- Closes a compact tractor's gearbox and carries its shift mechanism; 1,500 a year.
- Zero is on the joint face, z up, in mm. M8 screws at (-85, -59), (109, -77), (109, 55), (-82, 55); 6 mm dowels at (108, 0), (-45, 57.5).
- Two 11.96 rails run along x at y ±22, z 11. Their forks, 20 long and centred on x 72, must stop after 9.5 each way.
- Sprung 8 mm balls press on the rails from above at x 17.
- The lever's 34.8 ball is centred at (72, 0, 59), pressed down with 57 N.
- A 13.95 range shaft runs along y at x -54, z 11, and comes out at y -89. An O-ring 14 x 2.5 seals it there, under a plate with two M6 bolts.
- The range arm fills y -46 to -23 on that shaft and, inside the cover, reaches 16 from its axis. A sprung 8 mm ball presses on it from the -x side at y -40, and it stops against the joint face after 26° each way.
- An 8 mm interlock plunger slides along y between the rails at x 42, z 11.
- On the tower, a 35 x 1.5 circlip with its top at z 90 holds the lever's spring, an M8 screw from the -y side at the ball's centre keeps the ball from spinning, and a rubber boot snaps into a groove at z 83 to 86.
- Oil filler M12 x 1.5 at (5, -81); breather M8 at (76, -65).
- 250 N may act 176 above the ball's centre.
- Splash oil at 100 °C inside, rain outside.

Grey iron suits a piece that is housing, bearing and stop at once: rails and ball run in it without liners. At 1,500 a year a pattern and core pay. The casting has 2° draft from the joint face, 1° on the tower, a 6 mm roof, a 7 mm flange and 2 mm of stock on the main machined faces.

The rail bores are 12 mm, for 0.04 mm clearance, and open at the rear end so that they can be drilled in line. A milled pocket 39 mm long stops the forks: 20 + 2 x 9.5.

The lever's ball rests on a 90° cone, which it touches on a 24.6 mm circle. Above that a 35 mm bore, 0.2 mm larger than the ball, takes the side thrust of a shove at the knob. The tower's wall is over 6 mm there.

Two posts, 56 mm high, house the detent balls with their springs and plugs. The filler and breather have their own upright bosses, faced square for their seals.

The part in CadQuery (millimetres):

```python
"""Cover."""

import cadquery as cq
from math import cos, radians, sin, sqrt, tan

BOARD_L = 265
DRAFT, STOCK, WALL, FLANGE_T = 2, 2, 6, 7
FLANGE = [(-92, 65), (-92, -62), (-76, -87), (120, -87), (120, 65)]
SCREWS = [(-85, -59, 16), (109, -77, 11), (109, 55, 11), (-82, 55, 11)]  # x, y, height of the boss
SCREW_BOSS_D = 18
SCREW_HOLE = 9
DOME_FOOT, DOME_TOP, DOME_H = (-87, 114, -80, 58, 28), (-66, 97, -38, 38, 14), 26  # x0, x1, y0, y1, corner radius
HUMP_FOOT, HUMP_TOP, HUMP_H = (-81, -16, -67, -1, 20), (-73, -35, -49, -21, 9), 30.5
TOWER_X, TOWER_D, TOWER_H, SKIRT_D, SKIRT_H = 72, 47, 93, 88, 45
POST_X, POST_D, POST_H = 17, 25, 56
RIB_T, RIB_X, RIB_H = 5, -66, 53
FILLER = (5, -81)
FILLER_D = 23
FILLER_H = 13
FILLER_THREAD = 12
VENT, VENT_D, VENT_H, VENT_SINK = (76, -65), 17, 26, 10  # tapped M8 for a breather
REAR_PAD, REAR_PAD_H = (-60, -30, 50, 67, 3), 11
ROOM = (-78, 104, -72, 50, 12)
BAY_H = 4
BAY_END = -68
DOWELS, DOWEL_D, DOWEL_DRILL, DOWEL_DEPTH = [(108, 0), (-45, 57.5)], 6, 5.8, 7  # H7, for the gearbox's ISO 8734 dowels
AXIS_Z = 11
RAIL_Y = 22
RAIL_BORE = 12
STROKE = 9
OVERRUN = 0.5
RAIL_BOSS_X = 123
RAIL_BOSS_D = 21
WEB_X = 3
BALL_BORE = 8.2
INTERLOCK_X = 42
INTERLOCK_Y = 66
PORT_D = 10
PORT_PITCH = 1
PORT_TAP = 11
PORT_DEPTH = 13
PORT_BOSS_D = 17
FORK_L = 20
FORK_POCKET_W, FORK_POCKET_H, FORK_POCKET_R = 72.5, 21.5, 4.5
KNOCK_OUT_D, KNOCK_OUT_Z = DOWEL_DRILL, 36  # in neutral a fork's pin is driven on into a blind hole, which frees the rail
PIVOT_Z = 59
PIVOT_D = 34.8
TOWER_BORE, THROAT_D, THROAT_Z, TOWER_FLOOR = 35, 22, -17, PIVOT_Z - 7
CLIP_GROOVE = 37
CLIP_SLOT = 1.6
CLIP_TOP = TOWER_H - 3
GUIDE_Y = -28
GUIDE_BOSS_D = 18
GUIDE_FACE = 20
GUIDE_TAP = 14
BOOT_D = 53
BEAD_D = 44
BEAD_W = 3
BEAD_Z = -10
SHAFT_X = -54
SHAFT_BORE = 14
SHAFT_TO = -13
SHAFT_BOSS_D = 24
PAD_Y = -89
PAD_DEPTH = 18
KEEPER_L = 52
KEEPER_TOP = 15
KEEPER_BOLT = (18.5, 2)
ORING_SEAT = 18
ORING_DEPTH = 3.4
ORING_LEAD = 0.7
KEEPER_TAP = 11
ARM_Y = -40
ARM_HUB = (-6, 17)
ARM_PLAY = 0.3
ARM_ROOF = 26
SECTOR_R = 16
RANGE_PORT_X = -93
RANGE_BOSS_D = 18
RANGE_PLUG_D = 12
RANGE_NOSE_CONE = 118
RAILS = (-RAIL_Y, RAIL_Y)
SEAT_APEX = PIVOT_D / 2 * sqrt(2)  # from the ball's centre down to the tip of the 90 degree cone that it rests on
SEAT_FOOT, SEAT_TOP = PIVOT_Z - SEAT_APEX + THROAT_D / 2, PIVOT_Z - SEAT_APEX + TOWER_BORE / 2
RAIL_DEPTH, SHAFT_DEPTH = RAIL_BOSS_X - WEB_X + 3, SHAFT_TO - PAD_Y + 8
TRAVEL = STROKE + OVERRUN
FORK_STOP = FORK_L / 2 + TRAVEL
ARM_POCKET = (SHAFT_X - SECTOR_R - 1, SHAFT_X + SECTOR_R + 1, ARM_Y + ARM_HUB[0] - ARM_PLAY, ARM_Y + ARM_HUB[1] + ARM_PLAY, 4)
FORK_POCKET = (TOWER_X - FORK_STOP, TOWER_X + FORK_STOP, -FORK_POCKET_W / 2, FORK_POCKET_W / 2, FORK_POCKET_R)
SPOT_FACES = [(*FILLER, FILLER_D + 3, FILLER_H), (*VENT, VENT_D + 3, VENT_H), *[(POST_X, y, POST_D + 3, POST_H) for y in RAILS],
              *[(x, y, SCREW_BOSS_D + 2, h) for x, y, h in SCREWS]]  # x, y, diameter, height
SIDE_PORTS = [((INTERLOCK_X, INTERLOCK_Y, AXIS_Z), (0, -1, 0), PORT_D, INTERLOCK_Y + RAIL_Y),
              ((RANGE_PORT_X, ARM_Y, AXIS_Z), (1, 0, 0), RANGE_PLUG_D, ARM_POCKET[0] + 1 - RANGE_PORT_X)]  # mouth, way, thread, depth
PORTS = [((POST_X, y, POST_H), (0, 0, -1), PORT_D, POST_H - AXIS_Z) for y in RAILS] + SIDE_PORTS
KEEPER_BOLTS = [(side * KEEPER_BOLT[0], KEEPER_BOLT[1]) for side in (-1, 1)]
RANGE_CORE_R = (RANGE_PLUG_D - PORT_PITCH) / 2
RANGE_NOSE_SLOPE = tan(radians(RANGE_NOSE_CONE / 2))


def span(x0, x1, y0, y1, r=0):
    """A rectangle between two x and two y, with round corners."""
    plan = cq.Sketch().rect(x1 - x0, y1 - y0)
    if r:
        plan = plan.vertices().fillet(r)
    return plan.moved(cq.Location(((x0 + x1) / 2, (y0 + y1) / 2, 0)))


def rounded(*corners):
    """A polygon of (x, y, radius) corners."""
    plan = cq.Sketch().face(cq.Wire.makePolygon([cq.Vector(x, y, 0) for x, y, _ in corners], close=True))
    for x, y, r in corners:
        if r:
            plan = plan.reset().vertices(cq.NearestToPointSelector((x, y, 0))).fillet(r)
    return plan.reset()


def inset(box, by):
    return (box[0] + by, box[1] - by, box[2] + by, box[3] - by, box[4])


def pocket(box, z, depth, taper=0):
    return cq.Workplane(origin=(0, 0, z)).placeSketch(span(*box)).extrude(depth, taper=taper)


def turned(*points):
    """Revolves an outline of (radius, height) points about z."""
    return cq.Workplane("XZ").polyline(points).close().revolve(360, (0, 0, 0), (0, 1, 0))


def cone(at, r0, r1, length, way=(0, 0, 1)):
    return cq.Workplane(obj=cq.Solid.makeCone(r0, r1, length, cq.Vector(*at), cq.Vector(*way)))


def drilled(at, way, *steps):
    """The room of a hole of (diameter, depth) steps, the last of which ends in the drill's point."""
    starts = [0] + [depth for _, depth in steps]
    wall = [(d / 2, z) for (d, depth), start in zip(steps, starts) for z in (start, depth)]
    hole = turned((0, 0), *wall, (0, wall[-1][1] + wall[-1][0] * tan(radians(20))))
    return cq.Workplane(obj=hole.val().moved(cq.Location(cq.Plane(origin=at, normal=way))))


def boss(x, y, d, top):
    """An upright cast boss, d across at its top."""
    return cone((x, y, -STOCK), d / 2 + (top + STOCK) * tan(radians(DRAFT)), d / 2, top + STOCK)


def ridge(at, way, d, drop):
    """A lying cast boss or rib from its outer end: round on top, with drafted flanks and end."""
    run = cq.Vector(way[0], way[1], 0).normalized()
    slope = tan(radians(DRAFT))
    plane = cq.Plane(origin=at, xDir=(-run.y, run.x, 0), normal=run - cq.Vector(0, 0, slope))
    x, y = d / 2 * cos(radians(DRAFT)), d / 2 * sin(radians(DRAFT))
    foot = x + (drop + y) * slope
    section = (
        cq.Workplane(plane)
        .moveTo(x, y)
        .threePointArc((0, d / 2), (-x, y))
        .lineTo(-foot, -drop)
        .lineTo(foot, -drop)
        .close()
    )
    return cq.Workplane(obj=cq.Solid.extrudeLinear(section.val(), [], cq.Vector(*way)))


def mound(foot, low, top, high, edge):
    """A hipped swelling between two rounded rectangles, with a round top edge."""
    return (
        cq.Workplane()
        .placeSketch(span(*foot).moved(cq.Location((0, 0, low))), span(*top).moved(cq.Location((0, 0, high))))
        .loft(ruled=True)
        .faces(">Z")
        .edges()
        .fillet(edge)
    )


def blend(body, feature, radius):
    """Adds a feature and fillets it into what lies above the flange."""
    outlines = cq.Compound.makeCompound(body.edges().vals() + feature.edges().vals())

    def is_joint(edge):
        middle = cq.Vertex.makeVertex(*edge.positionAt(0.5).toTuple())
        return middle.Z > FLANGE_T - 0.1 and feature.val().distance(middle) < 0.001 < outlines.distance(middle)

    return body.union(feature).edges().filter(is_joint).fillet(radius)


def flange_plan():
    return rounded(*[(x, y, 10) for x, y in FLANGE])


def flange_land(cover):
    """The top face of the flange."""
    return cover.faces("|Z").filter(lambda f: abs(f.Center().z - FLANGE_T) < 0.01).val()


def drafted_room():
    """The hollow from the joint face up: all but the housings of rails, interlock and cross shaft."""
    x0, x1, y0, y1, _ = ROOM
    near, far = RAIL_Y - RAIL_BOSS_D / 2, RAIL_Y + RAIL_BOSS_D / 2
    left, right, web = FORK_POCKET[0] + STOCK, FORK_POCKET[1] - STOCK, INTERLOCK_X - PORT_BOSS_D / 2
    room = pocket(ROOM, -STOCK, DOME_H - WALL + STOCK, DRAFT)
    flare = (DOME_H + STOCK) * tan(radians(DRAFT))  # the housings widen upwards
    for housing in [(WEB_X, left, -far, -near, 0), (WEB_X, left, near, far, 0), (web, left, -far, y1 + WALL, 0),
                    (right, x1 + WALL, -far - 8, y1 + WALL, 0), (x0 - WALL, ARM_POCKET[1] + WALL, y0 - WALL, SHAFT_TO + 4, 0)]:
        room = room.cut(pocket(inset(housing, -flare), DOME_H, -(DOME_H + 2 * STOCK), DRAFT))
    return room


def keeper_plan(drop):
    """The gabled outline of the keeper plate and its pad, about the cross shaft."""
    half, shoulder = KEEPER_L / 2, KEEPER_BOLT[1] + 5.5
    flare = (drop + shoulder) * tan(radians(DRAFT))
    return rounded((-half - flare, -drop, 0), (half + flare, -drop, 0), (half, shoulder, 7), (0, KEEPER_TOP, 20), (-half, shoulder, 7))


def cover_core():
    """The hollow under the dome, the range arm's room and the foot of the tower."""
    room = drafted_room().faces(">Z").edges().fillet(2.5)
    foot = inset(DOME_FOOT, WALL / 2)
    roof = mound(foot, FLANGE_T - WALL, inset(DOME_TOP, WALL / 2), DOME_H - WALL, WALL)
    roof = roof.union(pocket(foot, FLANGE_T - 2 * WALL, WALL))
    return (
        room.intersect(roof)
        .union(pocket(inset(ARM_POCKET, 1.5), -STOCK, ARM_ROOF, DRAFT))
        .union(cone((TOWER_X, 0, -STOCK), 17.5, 15.5, PIVOT_Z + THROAT_Z + STOCK))
    )


def cover_pattern():
    """The cover's outside as cast, with stock on the faces that are machined."""
    cover = mound(DOME_FOOT, FLANGE_T, DOME_TOP, DOME_H, 12)
    cover = blend(cover, mound(HUMP_FOOT, FLANGE_T + 1, HUMP_TOP, HUMP_H, 6), 6)
    waist = TOWER_D / 2 + (TOWER_H - SKIRT_H) * tan(radians(1))
    section = rounded((0, FLANGE_T, 0), (SKIRT_D / 2, FLANGE_T, 0), (waist, SKIRT_H, 30),
                      (TOWER_D / 2, TOWER_H + STOCK, 0), (0, TOWER_H + STOCK, 0))
    tower = cq.Workplane("XZ", origin=(TOWER_X, 0, 0)).placeSketch(section).revolve(360, (0, 0, 0), (0, 1, 0))
    cover = blend(cover, tower, 8)
    # the guide screw's boss runs down to the skirt, to leave the sand
    pad = ridge((TOWER_X, GUIDE_Y - STOCK, PIVOT_Z), (0, 13, 0), GUIDE_BOSS_D, 30)
    pad = pad.faces("<Y").edges("not <Z").fillet(2)
    cover = blend(cover, pad, 3)
    flange = cq.Workplane(origin=(0, 0, -STOCK)).placeSketch(flange_plan()).extrude(FLANGE_T + STOCK, taper=DRAFT)
    cover = cover.union(flange)
    cover = cover.newObject(flange_land(cover).innerWires()[0].Edges()).fillet(3)
    cover = cover.newObject(flange_land(cover).outerWire().Edges()).fillet(1.5)
    for y in RAILS:
        cover = blend(cover, boss(POST_X, y, POST_D, POST_H + STOCK), 3)
        rib = ridge((RIB_X, y, DOME_H - RIB_T), (POST_X - RIB_X - 5, 0, RIB_H - DOME_H + RIB_T / 2), RIB_T, 30)
        cover = blend(cover, rib, 2)
        cover = blend(cover, ridge((RAIL_BOSS_X + STOCK, y, AXIS_Z), (-35, 0, 0), RAIL_BOSS_D, 20), 2)
    cover = blend(cover, boss(*VENT, VENT_D, VENT_H + STOCK), 3)
    cover = blend(cover, boss(*FILLER, FILLER_D, FILLER_H + STOCK), 2)

    keeper_pad = (
        cq.Workplane("XZ", origin=(SHAFT_X, 0, AXIS_Z))
        .placeSketch(keeper_plan(20))
        .extrude(-2 * PAD_Y)
        .intersect(pocket((SHAFT_X - KEEPER_L, SHAFT_X + KEEPER_L, PAD_Y - STOCK - 0.5, PAD_Y + PAD_DEPTH), -STOCK, HUMP_H, DRAFT))
    )
    bosses = (
        ridge((INTERLOCK_X, INTERLOCK_Y, AXIS_Z), (0, -25, 0), PORT_BOSS_D, 20)
        .union(ridge((RANGE_PORT_X, ARM_Y, AXIS_Z), (22, 0, 0), RANGE_BOSS_D, 20))
        .union(ridge((SHAFT_X, PAD_Y + 2, AXIS_Z), (0, 40, 0), SHAFT_BOSS_D, 20))
        .union(keeper_pad)
        .union(pocket((RANGE_PORT_X + 2, DOME_TOP[0], SCREWS[0][1], ARM_Y), -STOCK, AXIS_Z + STOCK, DRAFT))  # web
        .union(pocket(REAR_PAD, -STOCK, REAR_PAD_H + STOCK, DRAFT))
    )
    for x, y, h in SCREWS:
        bosses = bosses.union(boss(x, y, SCREW_BOSS_D, h + STOCK))
    bore = cone((TOWER_X, 0, TOWER_FLOOR), TOWER_BORE / 2 - 3.5, TOWER_BORE / 2 - 2, TOWER_H + STOCK - TOWER_FLOOR)
    return cover.union(bosses).cut(bore)


def filler_bay():
    length = BAY_END - FILLER[1] + FILLER_THREAD
    return cq.Workplane(origin=(FILLER[0], (FILLER[1] + BAY_END) / 2, 0)).slot2D(length, FILLER_THREAD, 90).extrude(BAY_H)


up, down = (0, 0, 1), (0, 0, -1)
# throat, ball seat, bore, and the grooves for circlip and boot
tower = (
    turned((0, DOME_H), (THROAT_D / 2, DOME_H), (THROAT_D / 2, SEAT_FOOT), (TOWER_BORE / 2, SEAT_TOP), (TOWER_BORE / 2, TOWER_H), (0, TOWER_H))
    .union(cq.Workplane(origin=(0, 0, CLIP_TOP)).circle(CLIP_GROOVE / 2).extrude(-CLIP_SLOT))
    .union(cq.Workplane(origin=(0, 0, TOWER_H + BEAD_Z)).circle(BOOT_D / 2).circle(BEAD_D / 2).extrude(BEAD_W))
    .translate((TOWER_X, 0, 0))
)

# The joint face, and the pockets that stop the forks and hold the range arm endwise
milled = (
    cq.Workplane(origin=(0, 0, -DOME_H))
    .box(BOARD_L, BOARD_L, DOME_H, centered=(True, True, False))
    .union(pocket(FORK_POCKET, 0, FORK_POCKET_H))
    .union(pocket(ARM_POCKET, 0, ARM_ROOF))
    .union(filler_bay())
)
# The faces of the bosses
for x, y, d, h in SPOT_FACES + [(TOWER_X, 0, TOWER_D + 2, TOWER_H)]:
    milled = milled.union(cq.Workplane(origin=(x, y, h)).circle(d / 2).extrude(20))
milled = (
    milled.union(pocket((RAIL_BOSS_X, RAIL_BOSS_X + 5, -2 * RAIL_Y, 2 * RAIL_Y), 0, DOME_H))
    .union(pocket((SHAFT_X - 30, SHAFT_X + 30, PAD_Y - 5, PAD_Y), 0, HUMP_H))
    .union(pocket((TOWER_X - GUIDE_FACE, TOWER_X + GUIDE_FACE, GUIDE_Y - 5, GUIDE_Y), PIVOT_Z - GUIDE_FACE / 2, GUIDE_FACE))
)

holes = [drilled((TOWER_X, GUIDE_Y, PIVOT_Z), (0, 1, 0), (8, GUIDE_TAP))]
# Rails, detents and interlock
holes += [drilled((RAIL_BOSS_X, y, AXIS_Z), (-1, 0, 0), (RAIL_BORE, RAIL_DEPTH)) for y in RAILS]
for at, way, d, depth in PORTS:
    mouth = cq.Vector(*at) - cq.Vector(*way)
    holes.append(drilled(mouth, way, (d, PORT_TAP + 1), (d - PORT_PITCH, PORT_DEPTH + 1), (BALL_BORE, depth + 1)))
# the range plug's seat
holes.append(cone((RANGE_PORT_X + PORT_DEPTH, ARM_Y, AXIS_Z), RANGE_CORE_R, 0, RANGE_CORE_R / RANGE_NOSE_SLOPE, (1, 0, 0)))
holes += [drilled((TOWER_X, y, 0), up, (KNOCK_OUT_D, KNOCK_OUT_Z)) for y in RAILS]
# Cross shaft, its seal and the keeper's bolts
holes.append(drilled((SHAFT_X, PAD_Y, AXIS_Z), (0, 1, 0), (ORING_SEAT, ORING_DEPTH), (SHAFT_BORE, SHAFT_DEPTH)))
holes.append(cone((SHAFT_X, PAD_Y, AXIS_Z), ORING_SEAT / 2 + ORING_LEAD, ORING_SEAT / 2, ORING_LEAD, (0, 1, 0)))
holes += [drilled((SHAFT_X + x, PAD_Y, AXIS_Z + z), (0, 1, 0), (6, KEEPER_TAP), (5, KEEPER_TAP + 2)) for x, z in KEEPER_BOLTS]
# Dowels, corner screws, filler and vent
holes += [drilled((x, y, 0), up, (DOWEL_D, DOWEL_DEPTH)) for x, y in DOWELS]
holes += [drilled((x, y, h), down, (SCREW_HOLE, h)) for x, y, h in SCREWS]
holes += [drilled((*FILLER, FILLER_H), down, (FILLER_THREAD, FILLER_H)), drilled((*VENT, VENT_H), down, (8, VENT_H))]
holes.append(cone((*VENT, VENT_H), VENT_SINK / 2, 0, VENT_SINK / 2, down))

bored = tower
for hole in holes:
    bored = bored.union(hole)

result = cover_pattern().cut(cover_core()).cut(milled).cut(bored)
```
